- Hangs a delta robot under a cell frame, carries its drives and houses the wiring, reached from above. 120 a year; dry hall.
- Datum: centre axis; heights from the shoulder axes; x along an arm, y sideways. All but the centre repeats every 120°.
- Frame: underside at +225, opening 670; M12 bolts on a 712 circle at 18° and 42°.
- Arm drive: foot at +112; M8 at x 138 and 222, y 90 and 118; 6 mm dowels at x 160 and 200, y 104. Peak 120 Nm.
- Rotation drive: face at +112, 94 pilot, four M6 on a 110 circle.
- Arm: 23 thick, pivots at x 180, rises 32°.
- Zeroing gauge: face at +210; M5 at x 289, y ±14; 4 mm pin between.
- Cover posts: M6 at radius 160/85° and 225/60°.
- Lid: M5 on a 652 circle at 18°, 46°, 74° and 102°. Lifting eyes: M10 at radius 140, 0°.
- One connector panel, 129 × 80, at 45°.
- Inside, once each, on bosses at +128: junction board at radius 228/88°, four M3 at 90 (along the radius) × 56; battery holder at 228/210°, two M3 70 apart along the radius; M5 earth screws at 280/24°, 280/144° and 262/66°.
- Robot mass: 65 kg.

The base is a wide tub with many seats, needed 120 times a year. That pays for a pattern but not for a die, so it is sand-cast in A356, with 1° of draft.

Walls are 10 mm and the floor 8 mm. A ring and six radial ribs, 7 mm thick, stand 40 mm above the floor and stiffen it between the drives. Three slots cut into the rim let the arms rise. Three ears, 16 mm thick, reach out to the frame's bolts, with milled seats for the heads underneath.

The lifting eyes screw into 26 mm columns that run down to the floor, so a lift pulls on the floor and not on the rim. All four drives seat on one plane at +112. That plane and the gauge seats at +210 face down and are cut in one set-up, so the gauge stands true to the arm axes without fitting.

CAD program (CadQuery, mm):

```python
"""Base."""

import math
import cadquery as cq

SHOULDER_R = 180
SECTORS = (0, 120, 240)
DRAFT = 1.0
LEAN = math.tan(math.radians(DRAFT))
EDGE = 0.5  # lead-in on bores and spigots, and the break on edges that a hand meets
PITCH = {3: 0.5, 4: 0.7, 5: 0.8, 6: 1.0, 8: 1.25, 10: 1.5, 12: 1.5}
CORE = {3: 2.5, 4: 3.3, 5: 4.2, 6: 5.0, 8: 6.8, 10: 8.5, 12: 10.5}
CLEAR = {3: 3.4, 4: 4.5, 5: 5.5, 6: 6.6, 8: 9.0, 10: 11.0, 12: 14.0}
DOWEL_D, DOWEL_DEPTH = 6, 7.5


def polar(r, angle):
    return (r * math.cos(math.radians(angle)), r * math.sin(math.radians(angle)))


def circle_of(count, across, first=0):
    return [polar(across / 2, first + 360 * k / count) for k in range(count)]


def turn(angle):
    return cq.Location((0, 0, 0), (0, 0, 1), angle)


def seen_from_above(place, p):
    """Where a point of a place lies in x and y."""
    return (place * cq.Location((*p, 0))).toTuple()[0][:2]


def thrice(points):
    """The same places in all three sectors."""
    return [seen_from_above(turn(a), p) for a in SECTORS for p in points]


def corners(x, y):
    return [(-x, -y), (x, -y), (x, y), (-x, y)]


FLOOR_Z, FLOOR, TOP_Z, BASE_WALL = 112, 8, 225, 10
FLOOR_TOP = FLOOR_Z + FLOOR
SEAT_Z, SEAT_D = FLOOR_TOP - 1.6, {6: 12, 8: 16}  # spot faces under the screw heads
BAND_R, BAND_TOP_R, BAND_TOP_Z, RIM_R, RIM_Z = 316, 319, 184, 332, 207
EAR_R, EAR_Z, EAR_ANGLE, EAR_TIP, EAR_ROOT = 375, 209, 30, 16.3, 19.8
EAR_HOLES = thrice([polar(356, EAR_ANGLE + side * 12) for side in (-1, 1)])  # for M12 bolts
EAR_SEAT_D, EAR_SEAT = 34, 3
BASE_ROUND, INNER_ROUND, FLARE_ROUND = 3, 2, 6
SLOT_HALF, SLOT_CREASE, SLOT_FLARE = 52, 243, 8  # the arm's slot opens by this angle beyond the crease
SLOT_FOOT, SLOT_HEAD, SLOT_MOUTH = 186, 254, 305
GAUGE_X, GAUGE_W, GAUGE_L, GAUGE_Z = 289, 48, 36, 210
GAUGE_CORNER = 7  # left by the cutter
GAUGE_SCREWS, GAUGE_PIN, GAUGE_DEPTH = thrice([(GAUGE_X, -14), (GAUGE_X, 14)]), 4, 8
RIB, RIB_Z, RIB_ANGLES, RING_R = 7, 160, (0, 72), 70
COLUMN_R, COLUMN_D, EYE_DEPTH = 140, 26, 20
COLUMNS = thrice([(COLUMN_R, 0)])
LID_SCREWS = thrice([polar(326, a) for a in (18, 46, 74, 102)])
LID_DEPTH = 10
GROOVE = 2
GROOVE_W = 7
GROOVE_R, GROOVE_X, GROOVE_Y, EYE_SEAL_D = 317.5, 298, 65.5, 18
CABLE_WAY, CABLE_WAY_SIZE = (168, 160), (84, 46, 20)
PANEL_ANGLE, PANEL_Z, PANEL_SEAT = 45, 161, 284
RECESS = (134, 85, 8)
WINDOW = (114, 58, 10)
PANEL_SCREWS = corners(57, 34)
BOSS_D, BOSS_Z, BOSS_DEPTH = 12, 128, 9
BOARD_AT = (228, 88)
BOARD_SIZE = (100, 66)
BOARD_HOLES = corners(BOARD_SIZE[0] / 2 - 5, BOARD_SIZE[1] / 2 - 5)
BATTERY_AT, BATTERY_HOLES = (228, 210), [(-35, 0), (35, 0)]
EARTHS = [polar(280, 24), polar(280, 144), polar(262, 66)]
STEP_SCREWS = thrice([polar(160, 85)])
LOBE_SCREWS = thrice([polar(225, 60)])
FOOT_SCREWS, FOOT_DOWELS = [(x, z) for x in (-42, 42) for z in (90, 118)], [(-20, 104), (20, 104)]
CARRIER_PILOT = 94
CARRIER_SCREWS = circle_of(4, 110, 45)


def shifted(points, by):
    """A closed line of points, moved to its left."""
    ends = [cq.Vector(*p) for p in points]
    ways = [(b - a).normalized() for a, b in zip(ends, [*ends[1:], ends[0]])]
    left = [cq.Vector(-w.y, w.x, 0) for w in ways]
    moved = [p + (a + b) * (by / (1 + a.dot(b))) for p, a, b in zip(ends, [left[-1], *left], left)]
    return [(p.x, p.y) for p in moved]


def turned(points):
    """A body of revolution through (radius, z)."""
    return cq.Workplane("XZ").polyline(points).close().revolve(360, (0, 0, 0), (0, 1, 0))


def drafted(outline, z0, z1, angle, true_at):
    """A prism on a counter-clockwise polygon, true to size at one height; a positive angle narrows it upward."""
    lean = math.tan(math.radians(angle))
    low, high = [
        [cq.Vector(x, y, z) for x, y in shifted(outline, (z - true_at) * lean)]
        for z in (z0, z1)
    ]
    sides = zip(low, [*low[1:], low[0]], [*high[1:], high[0]], high)
    faces = [
        cq.Face.makeFromWires(cq.Wire.makePolygon(list(points), close=True))
        for points in (low, high, *sides)
    ]
    return cq.Workplane(obj=cq.Solid.makeSolid(cq.Shell.makeShell(faces)))


def rounded(width, height, corner):
    return cq.Sketch().rect(width, height).vertices().fillet(corner).reset()


def creases(body, below=math.inf, hollow=None):
    """The edges under a height at which two faces meet at an angle: all, or only the hollow or the proud ones."""
    shape = body.val()
    sharp = []
    for edge in shape.Edges():
        faces = edge.ancestors(shape, "Face").Faces()
        if len(faces) != 2:
            continue
        middle = edge.positionAt(0.5)
        if middle.z >= below:
            continue
        a, b = (face.normalAt(middle).normalized() for face in faces)
        if math.degrees(a.getAngle(b)) <= 3:
            continue
        if hollow is None or shape.isInside(middle + (a - b).normalized() * 0.2) == hollow:
            sharp.append(edge)
    return body.newObject(sharp)


def placed(body, places):
    return cq.Workplane().newObject([body.val().moved(place) for place in places])


def rotated(body, angles):
    return cq.Workplane().newObject([s for a in angles for s in body.rotate((0, 0, 0), (0, 0, 1), a).vals()])


def in_sectors(body):
    return rotated(body, SECTORS)


def on(z, points, facing=1):
    """Places on a level face that looks up (1) or down (-1)."""
    return [cq.Location((*p, z), (1, 0, 0), 0 if facing > 0 else 180) for p in points]


def bore(d, depth):
    """A flat-bottomed hole."""
    return cq.Workplane().circle(d / 2).extrude(-depth)


def drilled(d, depth):
    """A blind hole that ends in the drill's point."""
    return turned([(0, 0), (d / 2, 0), (d / 2, -depth), (0, -depth - d / 2 * math.tan(math.radians(20)))])


def tapped(d, depth):
    """A blind thread, with its core hole two pitches deeper."""
    return bore(d, depth).union(drilled(CORE[d], depth + 2 * PITCH[d]))


def lead_in(d, size=EDGE):
    return turned([(0, 0), (d / 2 + size, 0), (d / 2 - 0.1, -size - 0.1), (0, -size - 0.1)])


def dowel_hole():
    """Reamed and blind, so that the dowel is shut in."""
    return bore(DOWEL_D, DOWEL_DEPTH).union(drilled(DOWEL_D - 0.2, DOWEL_DEPTH + 1)).union(lead_in(DOWEL_D))


PANEL_PLANE = cq.Plane(
    origin=(*polar(PANEL_SEAT, PANEL_ANGLE), PANEL_Z),
    xDir=(*polar(1, PANEL_ANGLE + 90), 0),
    normal=(*polar(1, PANEL_ANGLE), 0),
)
BOARD_PLACE, BATTERY_PLACE = (turn(a) * cq.Location((r, 0, BOSS_Z)) for r, a in (BOARD_AT, BATTERY_AT))
SMALL_BOSSES = [seen_from_above(place, p) for place, holes in ((BOARD_PLACE, BOARD_HOLES), (BATTERY_PLACE, BATTERY_HOLES)) for p in holes]
BRACKET_SCREWS, BRACKET_DOWELS = (thrice([(SHOULDER_R - x, z) for x, z in places]) for places in (FOOT_SCREWS, FOOT_DOWELS))


def slot_outline(half, start):
    """An arm's slot from above: parallel, then flared."""
    side = [(x, half + max(x - SLOT_CREASE, 0) * math.tan(math.radians(SLOT_FLARE))) for x in (400, SLOT_CREASE, start) if x >= start]
    return [*side, *((x, -y) for x, y in side[::-1])]


def slanted_back(grow, z):
    """A point of the slot's back, at a height."""
    slope = (SLOT_HEAD - SLOT_FOOT) / (RIM_Z - FLOOR_Z)
    return (SLOT_FOOT - grow * math.hypot(1, slope) + slope * (z - FLOOR_Z), z)


def arm_slot(grow, back, top):
    """The room that an arm swings up into, in front of its back."""
    return (
        cq.Workplane("XZ")
        .polyline([*back, (420, back[-1][1]), (420, back[0][1])])
        .close()
        .extrude(100, both=True)
        .intersect(drafted(slot_outline(SLOT_HALF + grow, 100), FLOOR_Z - 10, top, DRAFT, FLOOR_Z))
    )


def ear_outline():
    """An ear from above, with its sides run on past its round end."""
    roots = [polar(BAND_R, EAR_ANGLE + side * EAR_ROOT) for side in (-1, 1)]
    tips = [polar(EAR_R, EAR_ANGLE + side * EAR_TIP) for side in (-1, 1)]
    beyond = [(1.5 * t[0] - 0.5 * r[0], 1.5 * t[1] - 0.5 * r[1]) for r, t in zip(roots, tips)]
    return [roots[0], *beyond, roots[1], polar(BAND_R - 40, EAR_ANGLE)]


def gauge_seat():
    """It runs out through the slot's mouth."""
    return (
        cq.Workplane(origin=(GAUGE_X + 10, 0, GAUGE_Z))
        .placeSketch(rounded(GAUGE_L + 20, GAUGE_W, GAUGE_CORNER))
        .extrude(RIM_Z - GAUGE_Z - 1)
    )


def base_outside(top):
    """The tub as one solid: band, flared rim, ears, and the three slots."""
    ear_end = turned([(0, EAR_Z), (EAR_R, EAR_Z), (EAR_R + (top - EAR_Z) * LEAN, top), (0, top)])
    ear = ear_end.intersect(drafted(ear_outline(), EAR_Z - 1, top + 1, -DRAFT, EAR_Z))
    ear = creases(ear, top - 1).fillet(BASE_ROUND)
    half = (
        cq.Sketch()
        .polygon([(0, FLOOR_Z), (BAND_R, FLOOR_Z), (BAND_TOP_R, BAND_TOP_Z), (RIM_R, RIM_Z), (RIM_R + (top - RIM_Z) * LEAN, top), (0, top), (0, FLOOR_Z)])
        .vertices(cq.selectors.BoxSelector((BAND_R, BAND_TOP_Z - 1, -1), (RIM_R + 1, RIM_Z + 1, 1)))
        .fillet(FLARE_ROUND)
        .reset()
    )
    mouth = [(SLOT_MOUTH + (z - FLOOR_Z) * LEAN, z) for z in (RIM_Z, top + 20)]
    back = [slanted_back(0, FLOOR_Z - 20), slanted_back(0, RIM_Z), *mouth]
    tub = (
        cq.Workplane("XZ")
        .placeSketch(half)
        .revolve(360, (0, 0, 0), (0, 1, 0))
        .cut(in_sectors(arm_slot(0, back, top + 1)))
    )
    tub = creases(tub, top - 1).fillet(BASE_ROUND)
    tub = tub.union(in_sectors(ear))
    return creases(tub, top - 1).fillet(BASE_ROUND)


def base_room(top, boss_z):
    """The inside of the tub, with its ribs, columns and bosses."""
    inner = BAND_R - BASE_WALL
    back = [slanted_back(BASE_WALL, z) for z in (FLOOR_Z - 20, top + 20)]
    half = RECESS[0] / 2 + BASE_WALL
    behind_panel = [(PANEL_SEAT - BASE_WALL, -half), (340, -half), (340, half), (PANEL_SEAT - BASE_WALL, half)]
    rise = (RIB_Z - FLOOR_Z) * LEAN
    ring = turned([(RING_R - RIB / 2 - rise, FLOOR_Z), (RING_R + RIB / 2 + rise, FLOOR_Z), (RING_R + RIB / 2, RIB_Z), (RING_R - RIB / 2, RIB_Z)])
    rib = drafted([(RING_R, -RIB / 2), (BAND_R, -RIB / 2), (BAND_R, RIB / 2), (RING_R, RIB / 2)], FLOOR_Z, RIB_Z, DRAFT, RIB_Z)
    height = top + 1 - FLOOR_Z
    column = turned([(0, 0), (COLUMN_D / 2 + height * LEAN, 0), (COLUMN_D / 2, height), (0, height)])
    boss = turned([(0, 0), (BOSS_D / 2 + 1, 0), (BOSS_D / 2, boss_z - FLOOR_Z), (0, boss_z - FLOOR_Z)])
    room = (
        turned([(0, FLOOR_TOP), (inner, FLOOR_TOP), (inner + 2 * LEAN * (top - FLOOR_TOP), top), (0, top)])
        .edges("<Z")
        .fillet(5)
        .cut(in_sectors(arm_slot(BASE_WALL, back, top + 1)))
        .cut(rotated(drafted(behind_panel, FLOOR_Z, top + 1, DRAFT, TOP_Z), [PANEL_ANGLE]))
        .cut(ring)
        .cut(rotated(rib, [a + b for a in RIB_ANGLES for b in SECTORS]))
        .cut(placed(column, on(FLOOR_Z, COLUMNS)))
        .cut(placed(boss, on(FLOOR_Z, [*SMALL_BOSSES, *BRACKET_DOWELS, *EARTHS])))
    )
    return creases(room, top - 1, hollow=False).fillet(INNER_ROUND)


def cable_ways(z0, z1):
    """Over each motor's plugs"""
    width, height, corner = CABLE_WAY_SIZE
    ends = []
    for z in (z0, z1):
        grow = (z - FLOOR_Z) * math.tan(math.radians(2 * DRAFT))
        ends.append(rounded(width + 2 * grow, height + 2 * grow, corner + grow).moved(cq.Location((0, 0, z))))
    return in_sectors(cq.Workplane(origin=(*CABLE_WAY, 0)).placeSketch(*ends).loft(ruled=True))


def recessed(tub):
    """With the recess in its band, and the window behind the panel."""
    base = tub.cut(cq.Workplane(PANEL_PLANE).placeSketch(rounded(*RECESS)).extrude(60))
    middle = PANEL_PLANE.origin
    base = (
        creases(base, RIM_Z)
        .filter(lambda e: (e.positionAt(0.5) - middle).Length < RECESS[0])
        .fillet(INNER_ROUND)
    )
    return base.cut(cq.Workplane(PANEL_PLANE).placeSketch(rounded(*WINDOW)).extrude(-BASE_WALL - 4))


def set_back(r, x, y, corner):
    """Round, and set back over each slot."""
    notch = cq.Workplane(origin=(x + 40, 0, 0)).rect(80, 2 * y).extrude(-GROOVE)
    return cq.Workplane().circle(r).extrude(-GROOVE).cut(in_sectors(notch)).edges("|Z").fillet(corner)


def gasket_line():
    """The middle of the lid's gasket, inside all its screws."""
    return set_back(GROOVE_R, GROOVE_X, GROOVE_Y, 4).faces(">Z").wires().val()


def gasket_band(width):
    line = gasket_line()
    return (
        cq.Workplane()
        .newObject([*line.offset2D(width / 2), *line.offset2D(-width / 2)])
        .toPending()
        .extrude(-GROOVE)
    )


base = (
    recessed(base_outside(TOP_Z))
    .faces(">Z")
    .edges()
    .chamfer(EDGE)
    .cut(base_room(TOP_Z + 10, BOSS_Z))
    .cut(cable_ways(FLOOR_Z - 1, FLOOR_TOP + 1))
)

gauge_pin_hole = bore(GAUGE_PIN, GAUGE_DEPTH).union(drilled(GAUGE_PIN - 0.2, GAUGE_DEPTH + 1))
base = (
    base.cut(in_sectors(gauge_seat()))
    .cut(placed(tapped(5, GAUGE_DEPTH), on(GAUGE_Z, GAUGE_SCREWS, -1)))
    .cut(placed(gauge_pin_hole, on(GAUGE_Z, thrice([(GAUGE_X, 0)]), -1)))
)

ear_hole = bore(CLEAR[12], TOP_Z - EAR_Z).union(bore(EAR_SEAT_D, EAR_SEAT)).union(lead_in(EAR_SEAT_D))
base = (
    base.cut(placed(ear_hole, on(EAR_Z, EAR_HOLES, -1)))
    .cut(placed(lead_in(CLEAR[12]), on(TOP_Z, EAR_HOLES)))
    .cut(placed(lead_in(CLEAR[12]), on(EAR_Z + EAR_SEAT, EAR_HOLES, -1)))
)

eye_hole = tapped(10, EYE_DEPTH).union(bore(EYE_SEAL_D + 1, GROOVE))
base = (
    base.cut(placed(tapped(5, LID_DEPTH), on(TOP_Z, LID_SCREWS)))
    .cut(placed(eye_hole, on(TOP_Z, COLUMNS)))
    .cut(gasket_band(GROOVE_W).translate((0, 0, TOP_Z)))
)

base = (
    base.cut(placed(tapped(3, BOSS_DEPTH), on(BOSS_Z, SMALL_BOSSES)))
    .cut(placed(tapped(5, BOSS_DEPTH), on(BOSS_Z, EARTHS)))
    .cut(placed(bore(CARRIER_PILOT, FLOOR).union(lead_in(CARRIER_PILOT)), on(FLOOR_Z, [(0, 0)], -1)))
    .cut(placed(dowel_hole(), on(FLOOR_Z, BRACKET_DOWELS, -1)))
)

for size, places in ((8, BRACKET_SCREWS), (6, [*CARRIER_SCREWS, *STEP_SCREWS, *LOBE_SCREWS])):
    screw_hole = bore(CLEAR[size], FLOOR).union(bore(SEAT_D[size], FLOOR_TOP - SEAT_Z))
    base = base.cut(placed(screw_hole, on(FLOOR_TOP, places)))

base = base.cut(placed(bore(4, BASE_WALL + 4), [cq.Location(PANEL_PLANE) * cq.Location((*p, 0)) for p in PANEL_SCREWS]))

result = base
```
